- Closes the motor side of a spiral blower casing and carries the whole casing on its support.
- Datum: shaft axis, seen from the inlet, x right, y up, in mm.
- Curved wall, outer face: quarter arcs running counterclockwise, centres (−20.5, 20.5), (−20.5, −20.5), (20.5, −20.5), (20.5, 20.5), radii 184.5, 225.5, 266.5, 307.5; then straight up at x = 328.
- Outlet's inner wall: outer face at x = 69.75, from the first arc up to the outlet flange at y = 205.
- Support behind: 7 mm holes for six M6 bolts on a 344 mm circle, the first on the x axis, tightened from behind.
- A 60 mm hub turns on the axis, through this wall. A small air leak is acceptable.
- Rating plate outside, centred at (257, 161), with four 4 mm rivets at 95 × 40.
- Load: 15 kg casing, centred 70 mm in front of the support, plus 250 N along the shaft, at worst at (328, 209).
- 400 a year; damp air inside.

Everything the casing weighs, and every push on its ducts, leaves through six bolts in this wall. The push acts 389 mm from the shaft, so the moment is at most 250 × 0.389 + 147 × 0.07 = 108 N·m, and the hardest-pulled bolt sees about 2 × 108 / (6 × 0.172) + 250 / 6 = 251 N. I use 3 mm mild steel, for stiffness round the bolts. Bare, it would rust in the damp air, so the casing is painted inside and out once it is welded.

The outline follows the outer faces of the walls, so the plate covers their edges and is welded along the flush seam. Laser cutting gives the spiral and all holes in one pass, with no press tool to pay off over 400 plates a year.

Six 8 mm holes take the pilots of M6 weld nuts on the air side, so bolts go in from behind with nobody holding a nut inside. The shaft hole is 66 mm, 3 mm clear of the hub all round; a rubbing seal would wear and isn't needed. Four 4.2 mm holes take the rating plate's rivets.

The part in CadQuery (millimetres):

```python
"""Rear plate."""

from math import acos, cos, degrees, radians, sin
import cadquery as cq

SHEET = 2
SCROLL_TOP = 205
SCROLL_STEP = 41
SCROLL_R = SCROLL_TOP - SCROLL_STEP / 2
REAR_T = 3  # the rear plate carries the scroll
ARC_CENTRES = [(x * SCROLL_STEP / 2, y * SCROLL_STEP / 2) for x, y in ((-1, 1), (-1, -1), (1, -1), (1, 1))]
ARC_RADII = [SCROLL_R + i * SCROLL_STEP for i in range(4)]
HUB_HOLE_D = 66  # the hub runs free in it, without a seal
KNEE_ANGLE = 60
KNEE_R = 2
KNEE_X = ARC_CENTRES[0][0] + (SCROLL_R + KNEE_R + SHEET) * cos(radians(KNEE_ANGLE))
MOUTH_H = 205
MOUTH_X0 = KNEE_X - KNEE_R - SHEET
MOUTH_X1 = ARC_CENTRES[3][0] + ARC_RADII[3]
BOLT_PCD = 344
REAR_BOLTS = 6
NUT_HOLE_D = 8  # pilot of a DIN 929 M6 weld nut
TAG_AT = (257, 161)
RIVET_PITCH = (95, 40)
RIVET_HOLE_D = 4.2


def on_arc(i, angle):
    """A point of the scroll's i-th arc."""
    x, y = ARC_CENTRES[i]
    return (x + ARC_RADII[i] * cos(radians(angle)), y + ARC_RADII[i] * sin(radians(angle)))


def side_outline():
    crease = degrees(acos((MOUTH_X0 - ARC_CENTRES[0][0]) / SCROLL_R))
    side = cq.Workplane("XY").moveTo(*on_arc(0, crease))
    for i in range(4):
        begin = max(crease, 90 * i)
        end = 90 * (i + 1)
        side = side.threePointArc(on_arc(i, (begin + end) / 2), on_arc(i, end))
    return side.lineTo(MOUTH_X1, MOUTH_H).lineTo(MOUTH_X0, MOUTH_H).close()


result = (
    side_outline()
    .pushPoints([(0, 0)])
    .circle(HUB_HOLE_D / 2)
    .polarArray(BOLT_PCD / 2, 0, 360, REAR_BOLTS)
    .circle(NUT_HOLE_D / 2)
    .center(*TAG_AT)
    .rarray(*RIVET_PITCH, 2, 2)
    .circle(RIVET_HOLE_D / 2)
    .extrude(REAR_T)
)
```
